- Cushions the side of a plastic wafer pod where it may strike a steel guard bar on the carrying fork.
- The bar is 3 mm thick and 40 mm high, with square edges. Its two arms run along the pod's sides, and their inner faces are 470 mm apart.
- Each arm is straight for 120 mm and ends level with the pod's wafer axis.
- The pod is 430 mm wide and can stand 5 mm off centre. In normal handling it must touch nothing, with at least 10 mm free on each side.
- Load: at an end stop the vehicle brakes with 2 kN on 105 kg, which throws a 10 kg pod sideways with 10 x 2000 / 105 = 190 N.
- It must not scratch, mark or shed onto the pod, and must stand wiping with alcohol.
- 20 to 25 °C. 600 a year.

In normal work the pod never touches this pad, so it needs no shape beyond a flat cushion. I cut it from 3 mm silicone sheet with a rule die; at 600 a year a mould would gain nothing. Silicone is soft against the pod's plastic and withstands alcohol.

The pad is 50 mm long and sits at the arm's free end, beside the middle of the pod, where a pod thrown sideways meets the bar. It is 40 mm high, as high as the bar, so neither steel edge is left bare there. The knock itself is to be tested.

With 3 mm on each arm, 464 mm remains between the pads. A pod that stands 5 mm off centre still has 12 mm free. The corners have a 2 mm radius, since square ones are the first to lift when the surface is wiped. The pad is glued on, which leaves no screw head facing the pod. Ordinary glues do not hold on silicone, so it takes a silicone adhesive.

The model, in FreeCAD:

```python
"""Guard pad. Heights count from the fork's top; the bar's free end, level with the pod's wafer axis, lies at y = -273."""

import FreeCAD as App
import Part
from FreeCAD import Vector

GUARD_Z = (198, 238)
GUARD_TIP = -273

cushion = Part.makeBox(3, 50, GUARD_Z[1] - GUARD_Z[0], Vector(-1.5, GUARD_TIP, GUARD_Z[0]))
corners = [e for e in cushion.Edges if e.BoundBox.XLength > 1]
cushion = cushion.makeFillet(2, corners)

result = cushion
Part.show(result)
```
